The moulded tank of a spraying drone hangs between four rigid leg clamps. Its width at the clamps, 317 mm nominal, varies by about 3 mm from one tank to the next. This part fills what is left at each clamp.

- The nominal gap is 2 mm; it must be possible to suit each tank.
- Each clamp has a flat face 52 wide and 26 high.
- Two M4 screws cross the gap, 37 mm apart and level, into flanged inserts 11 mm across, which stand proud of the tank.
- The gap can be judged only when the tank is in place and its screws are started. They should not have to come out again.
- The four places share about 25 kg, with vibration.
- Wet, with farm chemicals.
- 4,000 places a year.

Since the screws are already in when the gap is known, a plate with closed holes won't do. I make a comb: two slots, 5 wide and 37 apart, open at the lower edge, so that it drops over both screws from above. The slots end at the plate's middle, so it hangs centred on the screws and can't fall through.

The outline is 50 × 16 with 2 mm corners. That lies within the clamp's face and is higher than the 11 mm flanges, which therefore bear on metal beside and above the screws.

It is laser-cut from 6061-T6 sheet and anodised. Aluminium doesn't creep under the screws as a plastic packing would. The nominal piece is 2 mm. With 3 mm of variation, each side moves by about 1.5, so the same outline is cut in a set from 0.5 to 4 mm.

CAD program (CadQuery, mm):

```python
"""Tank shim. A comb that drops over the two screws once they are started."""

import cadquery as cq

LEG_CLAMP_BOLT = 18.5
TANK_CLEAR = 5
SHIM, SHIM_T = (50, 16), 2  # between tank and leg clamp; chosen from 0.5 to 4 thick to suit each tank's width
BOTH = (1, -1)

shim = (
    cq.Workplane("XY")
    .box(*SHIM, SHIM_T, centered=(True, True, False))
    .edges("|Z")
    .fillet(2)
)
slots = (
    cq.Workplane("XY")
    .pushPoints([(side * LEG_CLAMP_BOLT, -SHIM[1] / 2) for side in BOTH])
    .slot2D(SHIM[1] + TANK_CLEAR, TANK_CLEAR, 90)
    .extrude(SHIM_T)
)

result = shim.cut(slots)
```
